A pipe camera looks out between two lamps, and something has to hold their three sapphire panes. The panes are 3 mm across and 1.5 mm thick, one before the lens and one before each lamp, 5.3 mm to either side. Lamp light must not stray into the lens.

The piece goes into a recess with round ends, 16 x 7.4 mm. Measured from the recess's floor, on which the lamp board lies, the lens (3.2 mm across) ends at 2.2 mm, and an air slit that sweeps dirt off the panes opens at 3.7 mm. Nothing should stand up into that air. Dirty water and flying grit reach the front. 120 a year.

Between the lens's end and the slit there are 1.5 mm, which is a sheet thickness: 1.52 mm stainless fills it, so its front and the panes lie level with the slit's edge. 304 takes the grit and water.

The outline is 15.7 x 7.1 mm with round ends, 0.15 mm clear all round for glue. A laser cuts it; the three seats are drilled and reamed to 3.03 mm, for a close fit round the panes.

Each pane has its own hole, with 2.3 mm of steel between them. The lens, at 3.2 mm, is wider than its hole and butts on the sheet's back. With the two centred, that closes the path by which lamp light could creep round behind the panes. But the lens overlaps the sheet by only 0.085 mm all round, and the mask can sit 0.15 mm off centre in its recess, which would open a gap. So a bead of thick black glue goes round the lens's side, clear of its face, just before the mask is pressed on.

The part in build123d (millimetres):

```python
"""Window mask. Its back lies on z = 0, 2.2 mm in front of the recess's floor; z points out of the recess."""

from build123d import *

X = Vector(1, 0, 0)
Z = Vector(0, 0, 1)
THIN = 1.52


def hole(at, along, d, depth, **more):
    """A drilled hole; depth is that of the full diameter."""
    return {"at": Vector(at), "along": Vector(along).normalized(), "d": d, "depth": depth, **more}


WINDOW = (16, 7.4)
LED_X = 5.3
PANE_D = 3
PANE_X = (-LED_X, 0, LED_X)
MASK_HOLES = [hole((x, 0, THIN), -Z, PANE_D - 0.1, THIN, ream=PANE_D + 0.03) for x in PANE_X]


def broken(chain, inward=1):
    """A turned outline of (diameter, z) with the chamfers that a third number asks for; inward is -1 for a bore."""
    corners = [Vector(p[0] / 2, p[1]) for p in chain]
    corners = [corners[0] - X * inward, *corners, corners[-1] - X * inward]
    out = []
    for before, here, after, point in zip(corners, corners[1:], corners[2:], chain):
        cut = [here + (other - here).normalized() * point[2] for other in (before, after)] if len(point) > 2 else [here]
        out += [(round(2 * p.X, 4), round(p.Y, 4)) for p in cut]
    return out


def half_section(outside, inside=None):
    """The face that is revolved about z: between an outside and a bore, or the axis."""
    inner = broken(inside, -1) if inside else [(0, outside[0][1]), (0, outside[-1][1])]
    return Face(Wire.make_polygon([(d / 2, 0, z) for d, z in broken(outside) + inner[::-1]]))


def drilled(holes):
    """The room of each hole, with its drill point; threads are plain, at the major diameter."""
    cutters = []
    for h in holes:
        d, top = h.get("ream", h["d"]), -h.get("lead", 0)
        if "tap" in h:
            mouth = [(h["tap"], top), (h["tap"], h["tap_depth"])] + [(d, h["tap_depth"])] * (h["depth"] > h["tap_depth"])
        elif "counterbore" in h:
            mouth = [(h["counterbore"][0], top), h["counterbore"], (d, h["counterbore"][1])]
        else:
            mouth = [(h["countersink"], top), (d, (h["countersink"] - d) / 2)] if "countersink" in h else [(d, top)]
        section = half_section([*mouth, (d, h["depth"]), (0.01, h["depth"] + 0.3 * d)])
        cutters.append(Plane(h["at"], z_dir=h["along"]) * Solid.revolve(section, 360, Axis.Z))
    return cutters


with BuildPart() as mask:
    with BuildSketch():
        SlotOverall(WINDOW[0] - 0.3, WINDOW[1] - 0.3)
    extrude(amount=THIN)
    add(drilled(MASK_HOLES), mode=Mode.SUBTRACT)

result = mask.part
```
